- Guards the moving end of a hose loop at the root of a robot's forearm, and turns with the forearm.
- Datum: the roll axis, and the front edge of the rubber band that ends the fixed drum behind it. The drum is 320 mm across, of 8 mm sheet. Angles count from the side, with 90° on top.
- Forearm posts: one on top and one below, at 120 mm, ending at radius 151.5 mm, each with an M8 thread.
- Hose clamp below the forearm: from 29 to 97 mm, reaching out to radius 149 mm. Its two M6 screws, at 37 and 89 mm, are tightened from outside; their heads, 10 mm across, stand out to radius 155 mm.
- The hoses leave this clamp toward the lower side, at about 205° to 260°.
- Another shield begins at 156 mm.
- Turns 200° each way; weld spatter, leaning hoses.
- 800 a year.

The shell should carry on the line of the fixed drum, so that the hoses inside meet no step where one turns against the other. I roll it from the same 8 mm sheet to the same 320 mm outside, and start it 4 mm beyond the drum's rubber band. It is 144 mm long, which covers the clamp and stops short of the next shield.

It isn't a closed ring. A gap of 57° on the lower side lets the hoses out of their clamp, and the remaining 303° still wraps both posts. One M8 screw at each post holds it.

The posts stand near the front end, so the rear edge overhangs them by 116 mm. Sheet 8 mm thick keeps that edge from springing into the drum. In aluminium the shell weighs about 2.5 kg.

Two 12 mm holes line up with the clamp's screws, so a fitter can slacken the hoses with the shell in place. The screws' heads reach 3 mm into the sheet, with 1 mm of room all round, so the shell goes on before these screws. Laser cutting makes holes and outline in the flat; then it is rolled, all edges of its outline are rounded to 2 mm, inside and out, and it is powder-coated. Square edges, only deburred, would chafe the hoses that lean on them along both rims and the gap.

The model, in build123d:

```python
"""Drum shell. x runs along the roll axis, with the front edge of the drum's rubber band at x = 512; z is up."""

import math
from collections import namedtuple
from types import SimpleNamespace as Sizes
from build123d import *

WAYS = {"x": Vector(1, 0, 0), "y": Vector(0, 1, 0), "z": Vector(0, 0, 1)}
Thread = namedtuple("Thread", "pitch core clear head key sink")
METRIC = {
    3: Thread(0.5, 2.5, 3.4, 5.5, 2.5, 6.5), 4: Thread(0.7, 3.3, 4.5, 7, 3, 8), 5: Thread(0.8, 4.2, 5.5, 8.5, 4, 10),
    6: Thread(1, 5, 6.6, 10, 5, 11), 8: Thread(1.25, 6.8, 9, 13, 6, 14.5), 10: Thread(1.5, 8.5, 11, 16, 8, 17.5),
    12: Thread(1.75, 10.2, 13.5, 18, 10, 20), 16: Thread(2, 14, 17.5, 24, 14, 28), 20: Thread(2.5, 17.5, 22, 30, 17, 40),
    25: Thread(1.5, 23.5, 25.5, 33, 30, 36),  # for cable glands and connectors
}
Bolts = namedtuple("Bolts", "size length grip sink seats fine", defaults=[0])  # seats: where each thread starts, z toward the head; fine: its pitch, if not coarse
Bores = namedtuple("Bores", "d depth seats")


def way(name):
    return WAYS[name[-1]] * (-1 if name[0] == "-" else 1)


def point(axis, level, at=(0, 0)):
    a, b = at[:2]
    return Vector({"x": (level, a, b), "y": (a, level, b), "z": (a, b, level)}[axis[-1]])


def seat(out, level, at=(0, 0), turn=0):
    """A place on a face that looks along out, with its z out of that face."""
    return Plane(point(out, level, at), x_dir=WAYS["y" if out[-1] == "x" else "x"], z_dir=way(out)).location * Rot(0, 0, turn)


def box(a0, a1, b0, b1, radius=0):
    return [(a0, b0, radius), (a1, b0, radius), (a1, b1, radius), (a0, b1, radius)]


def bolts(size, length, grip, out, level, spots, sink=0):
    return Bolts(size, length, grip, sink, [seat(out, level, at) for at in spots])


def moved(pattern, *places):
    return pattern._replace(seats=[place * at for place in places for at in pattern.seats])


CLAMP_H = 25
CLAMP_SCREWS = bolts(6, 60, 2 * CLAMP_H, "+z", 0, [(0, -26), (0, 26)])
DRUM = Sizes(radius=160, t=8, start=222, end=511, first=301, sweep=358, notch=(244, 372, 38, 102))  # the fixed drum behind the shell
SHELL = Sizes(start=516, end=660, first=262, sweep=303, post=632, edge=2)  # edge: radius along rims and gap, where the hoses lean
SHELL_SCREWS = Bolts(8, 25, DRUM.t + 0.5, 0, [seat(out, level * (DRUM.radius - DRUM.t - 0.5), (SHELL.post, 0)) for out, level in (("+z", 1), ("-z", -1))])
FOREARM_CLAMPS = [seat("-z", -99, (575, 0), 90), seat("-y", -72, (777, 0)), seat("-y", -72, (965, 0))]
SHELL_ACCESS = Bores(12, 12, [at * Pos(0, 0, 62) for at in moved(CLAMP_SCREWS, FOREARM_CLAMPS[0]).seats])
CUT = Mode.SUBTRACT


def wire_through(corners, radii):
    """A closed wire of lines, with each corner rounded by its radius."""
    ends, edges = [], []
    for k, (corner, radius) in enumerate(zip(corners, radii)):
        back, on = (corners[k - 1] - corner).normalized(), (corners[(k + 1) % len(corners)] - corner).normalized()
        half = math.radians(back.get_angle(on)) / 2
        reach = radius / math.tan(half)
        ends.append((corner + back * reach, corner + on * reach))
        crown = corner + (back + on).normalized() * (radius / math.sin(half) - radius) if radius else None
        edges.append([Edge.make_three_point_arc(ends[-1][0], crown, ends[-1][1])] if radius else [])
    return Wire([edge for k, arc in enumerate(edges) for edge in (Edge.make_line(ends[k - 1][1], ends[k][0]), *arc)])


def radii_of(outline):
    return [corner[2] if len(corner) > 2 else 0 for corner in outline]


def sketch(axis, level, outline):
    return Face(wire_through([point(axis, level, corner) for corner in outline], radii_of(outline)))


def sink(profile_of, patterns):
    """Cuts a round hole at each seat of each pattern."""
    tools = []
    for pattern in patterns:
        profile = profile_of(pattern)
        tool = Solid.revolve(sketch("y", 0, [(0, profile[0][1]), *profile] + ([(0, profile[-1][1])] if profile[-1][0] else [])), 360, Axis.Z)
        tools += [tool.moved(at) for at in pattern.seats]
    if tools:
        add(tools, mode=CUT)


def drill_point(d, depth):
    return [(d / 2, -depth), (0, -depth - 0.3 * d)]


def cleared(*patterns):
    """Clearance holes, with a counterbore where the heads are sunk."""
    def profile(p):
        thread = METRIC[p.size]
        head = [(thread.sink / 2, p.grip + p.sink + 1), (thread.sink / 2, p.grip)] if p.sink else []
        return [*head, (thread.clear / 2, p.grip + (0 if head else 1)), (thread.clear / 2, -1)]

    sink(profile, patterns)


def drilled(*patterns):
    sink(lambda p: [(p.d / 2, 1), *drill_point(p.d, p.depth)], patterns)


def rolled(radius, t, start, end, first, sweep):
    """A sheet rolled about x to that outside radius."""
    revolve(sketch("z", 0, box(start, end, radius - t, radius)).rotate(Axis.X, first), Axis.X, sweep)


with BuildPart() as shell:
    rolled(DRUM.radius, DRUM.t, SHELL.start, SHELL.end, SHELL.first, SHELL.sweep)
    fillet(shell.edges(), SHELL.edge)
    cleared(SHELL_SCREWS)
    drilled(SHELL_ACCESS)

result = shell.part
```
